The printed nylon nose of a small rover has an opening in its flat, 5 mm front wall. This part closes it flush and holds two brackets behind it.

Positions are (across, up) in mm from the lowest middle screw.
- Opening corners: (±35.3, -0.3), (±35.3, 44.9), (±47.8, 62.9), (±47.8, 118.3), (±11.2, 118.3), (±11.2, 92.3). A land of 4.9 radius stays round each rim screw.
- Fifteen M2.5 rim screws come from the front, through the wall: (0, 0), (±37, 0), (±37, 22.5), (±37, 45.5), (±48.5, 65.5), (±48.5, 92), (±48.5, 118.5), (±11.5, 118.5).
- The brackets bear 8 mm behind the wall's outer face, on M3 screws from the front: camera (±30.5, 92.5), sensor shelf (0, 23) and (±18.5, 23).
- Room behind the wall: ±53 across, -3.7 to 124 up; below 38, only ±43.5.
- The brackets steady 1.6 kg. Dust must stay out.
- Three a year.

The wall is printed nylon, a poor place for fifteen small threads, so the hatch carries them. It is fitted from inside: a flange lies against the back of the wall, and a raised field fills the opening up to the outer face.

The field is 5 mm high, like the wall. The flange is 3 mm, which brings the back to the brackets' plane and gives an M2.5 thread more than six turns. The field is scalloped at 5.2 mm round each rim screw, so it clears the nylon lands by 0.3 mm, the same play as along the straight edges. That suits a printed opening.

The flange reaches ±52.5 mm above and narrows to ±42.5 below, inside the room given. It laps the wall all round against dust. The five M3 holes pass through the full 8 mm, so the bracket screws clamp metal only.

I mill it from 6061 plate. Field, flange and holes are all reached from the front, in one set-up.

The model, in build123d:

```python
"""Hatch. x runs across, y up and z out to the front; the lowest middle screw is at (0, 189), and the wall's outer face at z = 0."""

from build123d import *

CLEAR = {2: 2.4, 2.5: 2.9, 3: 3.4, 4: 4.5, 5: 5.5, 6: 6.6}  # ISO 273
KNEE_Z = 184
VISOR_Z = 313
NOSE_WALL = 5
NOSE_ROOM_X = 53
HATCH_SCREWS = ((48.5, 307.5), (11.5, 307.5), (48.5, 281), (48.5, 254.5), (37, 234.5), (37, 211.5), (37, 189), (0, 189))
HATCH_OUTLINE = ((0, 189), (35, 189), (35, 234), (47.5, 252), (47.5, 307), (11.5, 307), (11.5, 281), (0, 281))
HATCH_SCALLOP, HATCH_FLANGE = 5.2, 3
HATCH_UPPER, HATCH_LOWER = (30.5, 281.5), (18.5, 212)


def paired(points, z=0):
    """Each point and its twin across x = 0."""
    return [Pos(way * x, y, z) for x, y in points for way in ((1, -1) if x else (1,))]


HATCH_FACE_HOLES = paired([HATCH_UPPER, HATCH_LOWER, (0, HATCH_LOWER[1])])
DOWN = (Align.CENTER, Align.CENTER, Align.MAX)


def outline(*points, radius=0):
    with BuildSketch() as sketch:
        Polygon(*points, align=None)
        if radius:
            fillet(sketch.vertices(), radius)
    return sketch.sketch


def whole(half):
    """The points of a half outline at x >= 0, continued round the other half."""
    points = [(x, y) for x, y in half if x]
    return points + [(-x, y) for x, y in reversed(points)]


def raise_on(place, sketch, height, mode=Mode.ADD):
    """Extrudes a sketch from a place along its z; a negative height goes into the face."""
    extrude(place * sketch, amount=abs(height), dir=Plane(place).z_dir * (1 if height > 0 else -1), mode=mode)


def hole(places, d, depth):
    with Locations(*places):
        Cylinder(d / 2, depth, align=DOWN, mode=Mode.SUBTRACT)


def hatch_field(grow=0):
    with BuildSketch() as field:
        Polygon(*whole(HATCH_OUTLINE), align=None)
        fillet([v for v in field.vertices() if abs(v.Y - HATCH_OUTLINE[-1][1]) < 0.01], 2)
        with Locations(*paired(HATCH_SCREWS)):
            Circle(HATCH_SCALLOP, mode=Mode.SUBTRACT)
        if grow:
            offset(amount=grow, kind=Kind.INTERSECTION)
    return field.sketch


low, high, x = KNEE_Z + 1.6, VISOR_Z - 1.5, NOSE_ROOM_X - 0.5
with BuildPart() as hatch:
    raise_on(Pos(0, 0, -NOSE_WALL), outline(*whole([(x - 10, low), (x - 10, 228), (x, 246), (x, high)]), radius=3.5), -HATCH_FLANGE)
    raise_on(Pos(), hatch_field(), -NOSE_WALL)
    hole(paired(HATCH_SCREWS, -NOSE_WALL), 2.5, HATCH_FLANGE)
    hole(HATCH_FACE_HOLES, CLEAR[3], NOSE_WALL + HATCH_FLANGE)

result = hatch.part
```
